This part holds the fan motor of a robot vacuum cleaner and guides the air past it. Distances run from the joint with the fan's front cover, away from the inlet, about the fan's axis.

The motor is 44 mm across, 51 mm long and weighs 340 g. It has a 13 mm centring boss 2 mm high and three M2.5 holes on a 12.5 mm radius. It draws 80 W at 36,000 rpm and is cooled by the fan's air. A 51 mm impeller turns just ahead of the joint. The front cover is 62 mm across, with four screw ears 34.4 mm from the axis, at 45 degrees. Two upright rubber mounts stand level with the axis, 39 mm to each side and at 26 mm; their grooves are 6 mm across and 1.8 mm wide. Chassis walls face the joint 0.3 mm ahead of it, 38 to 50 mm to each side. The floor is 32 mm below, and a wheel housing starts at 64 mm. The material must be flame class V-0. 100,000 a year.

The motor's heat and the flame class lead to PC-ABS V0, injection moulded. The part is a cup 62 mm across and 53 mm long, open at the back, which leaves 11 mm to the wheel housing for the air to get out.

A 2.2 mm plate at the front centres and carries the motor. Twelve swept openings between radii of 21.5 and 28 mm pass the impeller's air into the 6 mm gap round the motor and cool it. They total about 800 mm², with ribs of 2 to 3 mm between them.

Two flat fins, level with the axis, slide onto the rubber mounts. Draft thins them from 2.2 mm to about 1.75 mm at the mounts, which suits the grooves. Their slots are open at the back, so the fan could only leave its mounts toward the inlet, and there the chassis walls stop the fins.

Four bosses, 9 mm long, take the front cover's screws. All of it draws along the axis, even the fins' slots, because they are open at the back.

The model, in FreeCAD:

```python
"""Fan housing. z runs along the fan's axis, away from the inlet, and y points up; the joint with the front cover lies at z = 50.9.
FAN_MOUNTS has the robot's x and y: the fan's axis lies at x = BIN_MID there, and -y is z here."""

import math
import FreeCAD as App
import Part
from FreeCAD import Vector

SIDES = (1, -1)  # left, right
DRAFT = 0.6  # ribs, bosses and bores
SMALL_PILOT = 1.7
SMALL_BOSS_D = 5
BIN_X = (-41, 59)
BIN_MID = sum(BIN_X) / 2
FAN_R = 31
FAN_W = (34, 50.9, 104)
FAN_WALL = 2.2
FAN_MOUNTS = [(BIN_MID + s * 39, -77) for s in SIDES]


def slope(degrees):
    return math.tan(math.radians(degrees))


def polar(r, degrees):
    return r * math.cos(math.radians(degrees)), r * math.sin(math.radians(degrees))


def taper(x, y, d, z0, z1, draft=DRAFT):
    """True to size at z0, and narrower toward z1; wider if the draft is negative."""
    return Part.makeCone(d / 2, d / 2 - (z1 - z0) * slope(draft), z1 - z0, Vector(x, y, z0))


def strip(a, b, t, z0, z1, draft=DRAFT):
    """A rib of thickness t from a to b, with draft on all four sides."""
    a, b = Vector(*a, 0), Vector(*b, 0)
    along = (b - a).normalize()
    across = Vector(-along.y, along.x, 0)
    wires = []
    for z, inset in ((z0, 0), (z1, (z1 - z0) * slope(draft))):
        start = a + along * inset + Vector(0, 0, z)
        end = b - along * inset + Vector(0, 0, z)
        n = across * (t / 2 - inset)
        wires.append(Part.makePolygon([start - n, end - n, end + n, start + n, start - n]))
    return Part.makeLoft(wires, True, True)


def pin(x, y, d, z0, z1):
    return Part.makeCylinder(d / 2, z1 - z0, Vector(x, y, z0))


def pilot(x, y, z0, z1, d):
    """A cored screw hole with a lead-in."""
    lead_in = Part.makeCone(d / 2 + 0.45, d / 2, 0.45, Vector(x, y, z0 - 0.1))
    core = Part.makeCone(d / 2, d / 2 - (z1 - z0) * slope(DRAFT), z1 - z0 - 0.35, Vector(x, y, z0 + 0.35))
    return lead_in.fuse(core)


def mount_slot(x, z, r, rise, r_top):
    """A round seat that widens toward its open top, through a fin."""
    lean = math.asin((r_top - r) / rise)
    c, s = math.cos(lean), math.sin(lean)
    left = Vector(x - r * c, -2, z - r * s)
    right = Vector(x + r * c, -2, z - r * s)
    top_right = Vector(x + r_top * c, -2, z + rise - r_top * s)
    top_left = Vector(x - r_top * c, -2, z + rise - r_top * s)
    wire = Part.Wire([
        Part.Arc(left, Vector(x, -2, z - r), right).toShape(),
        Part.LineSegment(right, top_right).toShape(),
        Part.LineSegment(top_right, top_left).toShape(),
        Part.LineSegment(top_left, left).toShape(),
    ])
    return Part.Face(wire).extrude(Vector(0, 4, 0))


FAN_SCREWS = [polar(FAN_R + 3.4, 45 + 90 * k) for k in range(4)]
FAN_MOTOR_SCREWS = [polar(12.5, 90 + 120 * k) for k in range(3)]

_, w1, w2 = FAN_W
housing = taper(0, 0, 2 * FAN_R, w1, w2, 0.8)
parts = [taper(x, y, SMALL_BOSS_D, w1, w1 + 9) for x, y in FAN_SCREWS]
parts += [strip((x, y), (x * 0.87, y * 0.87), 1.6, w1, w1 + 8.5) for x, y in FAN_SCREWS]
for x, y in FAN_MOUNTS:  # fins for the rubber mounts
    u = x - BIN_MID
    parts.append(strip((u * 0.77, 0), (u * 1.135, 0), 2.2, w1, -y + 5, 0.5))
housing = housing.multiFuse(parts).removeSplitter()

housing = housing.cut(taper(0, 0, 2 * FAN_R - 5.8, w1 + FAN_WALL, w2 + 1, -0.7))

holes = [pin(0, 0, 13.1, w1 - 1, w1 + 3)]
holes += [pin(x, y, 2.8, w1 - 1, w1 + 3) for x, y in FAN_MOTOR_SCREWS]
holes += [pilot(x, y, w1, w1 + 7.5, SMALL_PILOT) for x, y in FAN_SCREWS]
for a in range(0, 360, 30):  # diffuser
    corners = [polar(21.5, a), polar(28, a + 6), polar(28, a + 18), polar(28, a + 30), polar(21.5, a + 24), polar(21.5, a + 12)]
    points = [Vector(x, y, w1 - 1) for x, y in corners]
    holes.append(Part.Face(Part.makePolygon(points + points[:1])).extrude(Vector(0, 0, 4)))
holes += [mount_slot(x - BIN_MID, -y, 3, 9, 3.1) for x, y in FAN_MOUNTS]
housing = housing.cut(holes).removeSplitter()

result = housing
Part.show(result)
```
